One hydraulic line is needed from a cylinder's port to a valve block below it. It moves a piston of 22,000 mm² at 5 mm/s, with oil at 15 bar at most.

The origin is the centre of the cutting-ring elbow on the port; x is to the right, y along the cylinder, z up. The tube enters this elbow from the left and ends at x -20. At the block it enters an upright fitting from above and ends at x -165, y 224, z -401. Both fittings take 12 mm tube and need a straight end.

The cylinder's axis is at x 0, z -164, and its flange has a radius of 145 mm. Screw heads on the cover in front reach to y -16. Both ends are undone for service. 60 a year.

Precision steel tube, 12 × 1.5 mm in S235, suits the cutting rings. The piston needs 22,000 × 5 mm³/s, or 6.6 l/min, which flows at 1.7 m/s in the 9 mm bore.

The tube leaves the elbow to the left as far as x -165, the same distance out as the block's fitting. All the rest then lies in one upright plane. At that distance it passes the flange with 14 mm to spare, and the screw heads with 10 mm.

It drops 191 mm, slants back along the cylinder to y 224, and drops again into the block. That makes one bend of 90° and two of about 59°, all to a 24 mm radius, twice the diameter, so one tool forms them.

The end lengths stay straight for 121 and 63 mm, which leaves room for the union nuts to slide back.

The part in build123d (millimetres):

```python
"""Ratio down tube. Its origin is the middle of the end in the elbow, which lies at x -20 from the elbow's centre; the axes point as in the brief."""

from collections import namedtuple
from build123d import *

Z = Vector(0, 0, 1)
ORIGIN = Vector(0, 0, 0)
CUT = Mode.SUBTRACT
Size = namedtuple("Size", "d wall reach band grip pitch", defaults=(0, 0, 0, 0))
TUBE_12 = Size(12, 1.5, 30, 22, 10)
DRIVE_X, DRIVE_Z = 35, 2065
CENTRES = 184
MALE_X = CENTRES / 2
COMPRESSOR = Vector(DRIVE_X - MALE_X, 2070, DRIVE_Z)
SLIDE_Z = -143
CYLINDER_FLANGE_R = 145
CYLINDER_END_R = 135
CYLINDER_RIB_R = 128
CYLINDER_PORTS = [(1053, CYLINDER_END_R), (730, CYLINDER_RIB_R), (686, CYLINDER_RIB_R), (573, CYLINDER_FLANGE_R)]  # y and height over the axis
BLOCK_Z = (-450, -400)
SOLENOID_Y = (865, 1125)
SOLENOID_PORTS = {"P": (10.4, 1.25), "T": (-10.4, 1.25), "A": (0, -7.55), "B": (0, 9.95)}  # ISO 4401 size 03
DROP_X, DROP_Y = -165, (1175, 1088, SOLENOID_Y[0] + SOLENOID_PORTS["B"][1], 797)  # unload, vent, ratio up and ratio down
ELBOW_H = 20


def bore_of(size):
    return size.d - 2 * size.wall


class Route(namedtuple("Route", "size points radius")):
    @property
    def start(self):
        return self.points[0]


def route(size, *points, trim=(0, 0), radius=None, frame=ORIGIN):
    """A run through its corners, shortened at each end by what its fittings take up."""
    p = [frame + q for q in points]
    first, last = p[0] + (p[1] - p[0]).normalized() * trim[0], p[-1] + (p[-2] - p[-1]).normalized() * trim[1]
    return Route(size, [first, *p[1:-1], last], radius or round(2 * size.d))


def take_up(size, extra=0):
    return size.reach + extra - size.grip


def cylinder_port(k):
    y, z = CYLINDER_PORTS[k]
    return Vector(0, y, SLIDE_Z + z - 1)


def hydraulic_run(k, knee_z, *lead):
    y, z = lead[-1].Y, lead[-1].Z
    return route(TUBE_12, *lead, (DROP_X, y, z), (DROP_X, y, knee_z), (DROP_X, DROP_Y[k], -303), (DROP_X, DROP_Y[k], BLOCK_Z[1]), trim=TUBE_ENDS, frame=COMPRESSOR)


TUBE_ENDS = (take_up(TUBE_12),) * 2
RATIO_DOWN_RUN = hydraulic_run(3, -170, cylinder_port(3) + Z * ELBOW_H)
line = RATIO_DOWN_RUN

points = [Vector(p) - line.start for p in line.points]
with BuildPart() as part:
    with BuildLine() as path:
        FilletPolyline(*points, radius=line.radius) if len(points) > 2 else Line(*points)
    with BuildSketch(Plane(ORIGIN, z_dir=points[1])):
        Circle(line.size.d / 2)
        if line.size.wall:
            Circle(bore_of(line.size) / 2, mode=CUT)
    sweep(path=path.wire())

result = part.part
```
